- Two PVC leads, each 1.3 across and side by side, leave a motor through its steel tube. This part protects them from the edge and keeps dust out of the brushes.
- Tube: 31 outside, 28 bore. For the last 2 mm the bore is 28.4, and a cap's spigot, 1.5 long, goes in there.
- Datum: the tube's end. A notch, 4.5 wide, runs in from there and ends in a half circle centred 4.3 from the end.
- The leads pass through that centre, next to each other round the tube.
- The part is on the leads first; then the tube slides over it, and the cap shuts the end.
- Some grease and oil may reach it. 60,000 a year.

The notch must be closed along its whole length, not only round the leads. So the part is a round grommet with a tongue that runs on to the tube's end.

The round part has a 4.5 neck in the notch and a lip on each side of the wall, 0.8 thick and 5.5 across. The groove between the lips follows the tube's curve, so the tube slides in and holds it. The tongue is 4.5 wide. It is 1.3 thick, since the cap's spigot takes the space inside the 28.4 bore. Once the cap is on, nothing can slide back out.

Each lead has its own round hole, 1.2 across, and the holes are 1.8 between centres. One slot for both, 2.7 x 1.3, would not stop dust: between the round leads it leaves an opening above and one below, each nearly 0.4 across. In the holes the rubber closes lightly round each lead, with a 0.6 web between the holes and 0.75 left outside them in the neck.

NBR stands the grease. It is transfer moulded, with the gate on the tongue's end, where the cap hides the mark. The lips are undercut, but soft enough to strip out of the mould.

The model, in CadQuery:

```python
"""Grommet. Z = 0 is the tube's outside, Y = 0 the leads' centre, and the tube's end is at Y = 4.3. The tube's notch slides into its groove, and its tongue shuts the notch"""

import cadquery as cq

BOSS_R = 0.3
MOTOR_D = 31
MOTOR_L = 60
REAR_CAP_L = 2.5
LEAD_HOLE_D, LEAD_HOLE_PITCH = 1.2, 1.8  # the leads are 1.3 across
LEAD_Z = 53.2
LEAD_NOTCH_W = 4.5
TUBE_WALL = 1.5
REGISTER_D = 28.4
GROMMET_D, GROMMET_LIP = 5.5, 0.8
TUBE_BORE = MOTOR_D - 2 * TUBE_WALL
TUBE_END = MOTOR_L - REAR_CAP_L

axis = (0, -MOTOR_D / 2)
grommet = (
    cq.Workplane("XY", origin=(0, 0, -TUBE_WALL - GROMMET_LIP))
    .circle(GROMMET_D / 2)
    .extrude(TUBE_WALL + 2 * GROMMET_LIP)
    .edges("%CIRCLE")
    .fillet(BOSS_R)
)
groove = (
    cq.Workplane("XZ")
    .center(*axis)
    .circle(MOTOR_D / 2)
    .circle(TUBE_BORE / 2)
    .extrude(GROMMET_D, both=True)
    .cut(cq.Workplane("XY").circle(LEAD_NOTCH_W / 2).extrude(2 * TUBE_WALL, both=True))
)
tongue = (
    cq.Workplane("XZ")
    .center(*axis)
    .circle(MOTOR_D / 2)
    .circle(REGISTER_D / 2)
    .extrude(LEAD_Z - TUBE_END)
    .intersect(cq.Workplane("XZ").rect(LEAD_NOTCH_W, 4 * TUBE_WALL).extrude(LEAD_Z - TUBE_END))
)
grommet = grommet.cut(groove).union(tongue)

# a hole for each lead closes lightly round it and keeps dust from the brushes
result = (
    grommet.faces(">Z")
    .workplane(origin=(0, 0, 0))
    .pushPoints([(-LEAD_HOLE_PITCH / 2, 0), (LEAD_HOLE_PITCH / 2, 0)])
    .hole(LEAD_HOLE_D)
)
```
